- Plain bearing for a rocking axle beam that follows the floor, 1° each way and slowly.
- Pin: steel, 59.8 mm, fixed.
- Housing: steel hub with a 70 mm bore and 90 mm outside, 232 mm long; one bearing goes into each end.
- At least 8 mm lies between the hub's end and the fixed plate beyond it. Steel support rings, 60 x 75 mm, fill what the bearing leaves, with 0.5 mm of play.
- Grease is pumped into the hub's middle and must come out past the pin.
- Radial load: 78 kN in normal running, 116 kN with the wheels blocked at full pull.
- Thrust: up to 20 kN along the pin, taken against the ring.
- Indoors, with metal dust. Yearly number: 60.

Slow rocking under high load suits greased phosphor bronze; a rolling bearing would always stand on the same few rollers.

The bearing length is 65 mm on a 60 mm bore. That gives 78 kN / (60 x 65) = 20 MPa in running and 30 MPa when blocked. The pin has 0.2 mm of play in the loose bush. The 60 mm body is 0.06 mm over the hub's bore, so it presses in and stays. That closes the bore by nearly 0.05 mm and leaves the pin about 0.15 mm, which still lets the grease past.

A collar, 85 x 5 mm, takes the thrust. Where it meets the support ring it has about 14 cm², so 20 kN gives 14 MPa. It also stops the bush at the right depth.

It is turned from tube, with seat and bore in one chucking to keep them concentric. A 1 mm chamfer leads the body into the hub.

The model, in build123d:

```python
"""Pivot bush."""

from build123d import *

PIN_D = 60
BRONZE_D = 70
BRONZE_L = 60
BRONZE_COLLAR = 5


def half_section(*corners):
    """A turned piece's half section from corners (diameter, z) or (diameter, z, chamfer)."""
    spots = [Vector(c[0] / 2, c[1]) for c in corners]
    outline = []
    for k, (corner, spot) in enumerate(zip(corners, spots)):
        neighbours = (spots[k - 1], spots[(k + 1) % len(spots)])
        outline += [spot + (n - spot).normalized() * corner[2] for n in neighbours] if len(corner) > 2 else [spot]
    with BuildSketch(Plane.XZ) as section:
        with BuildLine():
            Polyline(*outline, close=True)
        make_face()
    return section.sketch


def turned(section):
    with BuildPart() as piece:
        revolve(section)
    return piece.part


d = BRONZE_D + 0.06

result = turned(half_section((PIN_D, -BRONZE_L, 0.5), (d, -BRONZE_L, 1), (d, 0), (85, 0), (85, BRONZE_COLLAR, 0.5), (PIN_D, BRONZE_COLLAR, 1)))
```
